Battery and electronics of an outdoor cleaning robot sit in a shallow sheet metal box. Design its lid.

- Box: 334 × 764 mm outside, with a rim 1.5 mm thick. Take the rim's top and the box's middle as datum.
- Gasket: 10 mm wide sponge, centred on the rim, 6 mm thick, squeezed to 4. Something has to keep it in place.
- Three fittings on the long centreline: M16 stems at +127 and -58, an M12 stem at +9.
- Two latches on one long side at ±206 (the left one, seen from above with + pointing away), four hinges on the other at ±80 and ±240. Each has two 3 mm rivets, 22 mm apart, 4.5 mm below the rim's top.
- It is opened by hand; each hinge holds 2 N m by friction.
- IP65, -20 to +60 °C, full sun.
- Number needed: 200 a year.

I fold a pan from 1.5 mm 5052, 346 × 776 outside. The flat sheet is about 1.2 kg, which the hinges can hold, and at 200 a year a drawing tool isn't worth having.

The skirt stands 4.5 mm off the box all round. Its inner face is then only 0.25 mm from the gasket's edge and locates it, with 4.25 mm of sponge on each side of the rim. It is 16 mm deep overall and hangs 10.5 mm below the rim's top, enough for the rivets and to shed rain.

Folding leaves small openings at the corners. They begin 2.5 mm outside the rim, so water that enters there is still outside the seal and the corners need no welding.

The stems get clearance holes of 16.5 and 12.5 mm. The rim's edges are broken for the hands that open it, and then it is powder coated.

The model, in build123d:

```python
"""Lid. The box's middle is at x = y = 0, and the top of its rim at z = 267.5."""

import math
from build123d import *

SIDES = (-1, 1)
THIN = 1.5
SHEET = 2
STOUT = 3
BEND_R = {THIN: 2, SHEET: 2, STOUT: 4}
CORNER_GAP = 0.2
CLEAR = {3: 3.4, 4: 4.5, 5: 5.5, 6: 6.6, 8: 9, 10: 10.5, 12: 12.5, 16: 16.5, 22: 22.5}
RIVET_HOLE = 3.2
CASE_W = 334
CASE_L = 764
LID_TOP, LID_LOW, LID_GAP = 273, 257, 4.5
SKIRT = LID_GAP + THIN
LID_W, LID_L = CASE_W + 2 * SKIRT, CASE_L + 2 * SKIRT
LATCH_Y, FITTING_RIVET = (-206, 206), 11
LID_RIVET_Z = 263
LID_HINGE_Y = (-240, -80, 80, 240)
BEACON_Y, ANTENNA_Y, BUTTON_Y = 127, 9, -58


def front(y):
    """The plane across the lid at y, drawn in x and z; it extrudes toward -y."""
    return Plane.XZ.offset(-y)


def flank(x):
    """The plane along the lid at x, drawn in y and z; it extrudes toward +x."""
    return Plane.YZ.offset(x)


def level(z):
    return Plane.XY.offset(z)


def outline(points):
    """A polygon; a third number rounds that corner."""
    if sum(a[0] * b[1] - a[1] * b[0] for a, b in zip(points, points[1:] + points[:1])) < 0:
        points = points[::-1]
    with BuildSketch() as shape:
        Polygon(*[p[:2] for p in points], align=None)
        for x, y, radius in (p for p in points if len(p) == 3):
            fillet(shape.vertices().sort_by_distance((x, y, 0))[0], radius)
    return shape.sketch


def span(u, v, radius=0):
    """The rectangle between two pairs of coordinates."""
    return outline([(a, b, radius) if radius else (a, b) for a, b in ((u[0], v[0]), (u[1], v[0]), (u[1], v[1]), (u[0], v[1]))])


def holes(places, d):
    with BuildSketch() as pattern:
        with Locations(*places):
            Circle(d / 2)
    return pattern.sketch


def bent(points, t):
    """The section of a bent sheet that lies to the left of a run of points."""
    r, corners = BEND_R[t], [Vector(*p) for p in points]
    ways = [(b - a).normalized() for a, b in zip(corners, corners[1:])]
    near, far = [], []
    for corner, a, b in zip(corners, ways[:1] + ways, ways + ways[-1:]):
        turn = a.cross(b).Z
        other = corner + Vector(0, 0, 1).cross(a + b) * (t / (1 + a.dot(b)))
        radii = [(), ()] if abs(turn) < 1e-6 else [(r + t,), (r,)] if turn > 0 else [(r,), (r + t,)]
        near.append((corner.X, corner.Y, *radii[0]))
        far.append((other.X, other.Y, *radii[1]))
    return outline(near + far[::-1])


def channel(half, back, edge, t):
    """The section of a U with its back at one coordinate and its edges at another."""
    points = [(-half, edge), (-half, back), (half, back), (half, edge)]
    return bent(points if edge > back else points[::-1], t)


def pan(w, l, back, edge, t):
    """A sheet with four walls folded up from its back; the end walls lap the side walls."""
    knee = BEND_R[t] + t
    wall = (back + math.copysign(knee, edge - back), edge)
    with BuildPart() as folded:
        extrude(front(0) * channel(w / 2, back, edge, t), l / 2 - knee, both=True)
        extrude(flank(0) * channel(l / 2, back, edge, t), w / 2 - knee, both=True)
        for s in SIDES:
            extrude(flank(s * (w - t) / 2) * span((t + CORNER_GAP - l / 2, l / 2 - t - CORNER_GAP), wall), t / 2, both=True)
            extrude(front(s * (l - t) / 2) * span((-w / 2, w / 2), wall), t / 2, both=True)
    return folded.part


def fitting_rivets(side, z):
    """Where the latches (on -x) or the hinges (on +x) are riveted."""
    return [(y + s * FITTING_RIVET, z) for y in (LATCH_Y if side < 0 else LID_HINGE_Y) for s in SIDES]


with BuildPart() as piece:
    add(pan(LID_W, LID_L, LID_TOP, LID_LOW, THIN))
    extrude(level(LID_TOP) * (holes([(0, BEACON_Y), (0, BUTTON_Y)], CLEAR[16]) + holes([(0, ANTENNA_Y)], CLEAR[12])), -THIN, mode=Mode.SUBTRACT)
    for s in SIDES:
        extrude(flank(s * LID_W / 2) * holes(fitting_rivets(s, LID_RIVET_Z), RIVET_HOLE), -s * THIN, mode=Mode.SUBTRACT)

result = piece.part
```
